During launch a folded solar array stands on three feet, each clamped to the satellite's body by an M8 tie with 12 kN. This part locates a foot sideways and must let it go in orbit, when the foot swings off on the array arm's hinge, at up to 35° to the tie. It sits in a 14 mm hole through an aluminium wall that may be only 6 mm thick, with nothing allowed to stand out behind. The foot, also of aluminium, has a conical cup, 16 mm across at its sole and with 45° sides, and the tie passes through the middle of both. One foot may have to take the array's whole side load, 150 kg at 4.5 g or 6.6 kN. Three are needed a year.

A side load on a 45° cone lifts the foot with an equal force. Here that is 6.6 kN at most, and the tie holds with 12, so the seat stays closed. The same slope releases freely, as the foot leaves at no more than 35° to the axis; a cone steeper than that would catch it.

I turn it from stainless steel 303, which is harder than the aluminium cup. A 13.9 mm spigot is bonded into the wall and ends 5.5 mm deep, just short of the back of a 6 mm wall. It bears on the wall with 6,600/(13.9 × 5) = 95 MPa. A 9 mm bore passes the M8 tie and leaves a ring of 88 mm², which sees 75 MPa in shear.

The side load also presses the cone into the wall, as hard as it lifts the foot. The shoulder rests on only 30 mm² round the hole, where the wall's 5052-H32 yields at 193 MPa, or 5.8 kN. The adhesive round the spigot must take the other 0.8 kN, which is 4 MPa over its 218 mm², so this bond bears load and needs clean, roughened faces.

The cone stands 3 mm high on a 15.3 mm shoulder. It is 0.05 mm smaller than the cup all round, so the foot comes down on its flat sole and not on the cone.

CAD program (OpenSCAD, mm):

```openscad
// Shear cone.

$fn = 96;

CLEARANCE = 9;  // M8
BOND = 0.1;  // on diameter: room for the adhesive in the wall's hole, and free play in the foot's cup
WALL = 6;
SHEAR_CONE = [14, 16];

spigot = (SHEAR_CONE[0] - BOND) / 2;
base = (SHEAR_CONE[1] - BOND) / 2;
inside = CLEARANCE / 2;

// Revolves a half section of [radius, height] corners about Z.
module turned(profile) {
    rotate_extrude() polygon(profile);
}

turned([
    [inside, 0.5 - WALL],
    [spigot - 0.5, 0.5 - WALL],
    [spigot, 1 - WALL],
    [spigot, 0],
    [base - 0.3, 0],
    [base - 0.3, 0.3],
    [base - 3, 3],
    [inside, 3]
]);
```
